- Carries a steering fin's shaft where it enters an aluminium underwater hull.
- Shaft: 10 f7, stainless. Its 14 mm collar rests on the bush and may stand up to 2 mm above the housing's face.
- Housing: a 13 mm bore in a flat spot face 17 across. Shaft seals fill the bore from 5.4 mm below that face.
- Radial load: 410 N in a knock on the fin.
- Axial load: the sea pushes the shaft inward with 118 N at 15 bar.
- Slow swings of ±30°, in sea water, without grease.
- 48 a year.

Sea water and no grease point to a plastic bush, which also keeps the stainless shaft off the aluminium. Acetal turns cleanly from bar and swells little.

The body is 5 long, which stops short of the seals. In a knock it sees 410 / (10 x 5) = 8 MPa. A flange 16 across and 1.5 thick fits the spot face and takes the collar; 118 N on their common ring is about 2 MPa.

The outside is 13.08, for a press fit in the 13 mm bore. Pressing squeezes the hole too, so it is turned to 10.12; most of that play is gone once the bush is in. Small chamfers lead the bush into the housing and the shaft into the bush. The collar holds the flange down in service.

The part in CadQuery (millimetres):

```python
"""Outer bush."""

import cadquery as cq

SHAFT_D = 10
BUSH_D = 13
BUSH_L = 5
BUSH_FLANGE_D = 16
BUSH_FLANGE_T = 1.5
BUSH_PRESS = 0.04
BUSH_PLAY = 0.06

inside, outside = SHAFT_D / 2 + BUSH_PLAY, BUSH_D / 2 + BUSH_PRESS

flange = cq.Workplane("XY").circle(BUSH_FLANGE_D / 2).extrude(BUSH_FLANGE_T)
bush = (
    cq.Workplane("XY")
    .circle(outside)
    .extrude(-BUSH_L)
    .faces("<Z")
    .edges()
    .chamfer(0.3)
    .union(flange)
    .faces(">Z")
    .workplane()
    .hole(2 * inside)
    .faces(">Z")
    .edges(cq.selectors.RadiusNthSelector(0))
    .chamfer(0.3)
)

result = bush
```
